- The rear wall of a machine cabinet is a 1.2 mm steel sheet with a service opening 440 mm wide. One of these parts stands on its inner face at each side of the opening and keeps it from flexing.
- Height available: 732.6 mm, between the cabinet's floor and the underside of its deck.
- Position: 268 mm from the wall's middle. Two 120 mm fans sit on the wall, with their outer sides 260 mm from the middle.
- Depth available: frame tubes run across, 36.7 mm in front of the wall.
- Load: outside, beside one of the parts, hangs a glue tank with its tray, 5.5 kg in all, centred 80 mm from the wall.
- Dry interior. 300 a year are needed.

The tank's 54 N at 80 mm bends the wall with 4.3 N m. A plain angle is enough, folded from 1.21 mm DC01 and welded on.

One leg lies 22 mm wide on the wall and points away from the fans, which leaves them 8 mm. The other stands 25 mm deep and clears the frame tubes by about 12 mm. This section has a second moment of about 3,500 mm⁴, where 100 mm of bare wall has 15. If one angle takes the whole moment, it sees 22 MPa.

At 732.4 mm it reaches from floor to deck with 0.1 mm for the seam at each end, so it can be welded to the floor too. It has no holes, and turned end for end it serves the other side.

CAD program (CadQuery, mm):

```python
"""Wall stiffener. Stands on the rear wall, on each side of the service opening."""

import cadquery as cq

SHEET = 1.21
BEND = 1.5  # inside radius in 18 gauge
SEAM = 0.1  # gap at a welded edge
SKIRT, DECK = 90, 825
FRAME_Z = (SKIRT + SHEET, DECK - SHEET)

POST_L = FRAME_Z[1] - FRAME_Z[0]

angle = (
    cq.Workplane("XY")
    .polyline([(0, 25), (0, 0), (22, 0), (22, SHEET), (SHEET, SHEET), (SHEET, 25)])
    .close()
    .extrude(POST_L / 2 - SEAM, both=True)
    .edges(cq.selectors.NearestToPointSelector((0, 0, 0)))
    .fillet(BEND + SHEET)
    .edges(cq.selectors.NearestToPointSelector((SHEET, SHEET, 0)))
    .fillet(BEND)
)

result = angle
```
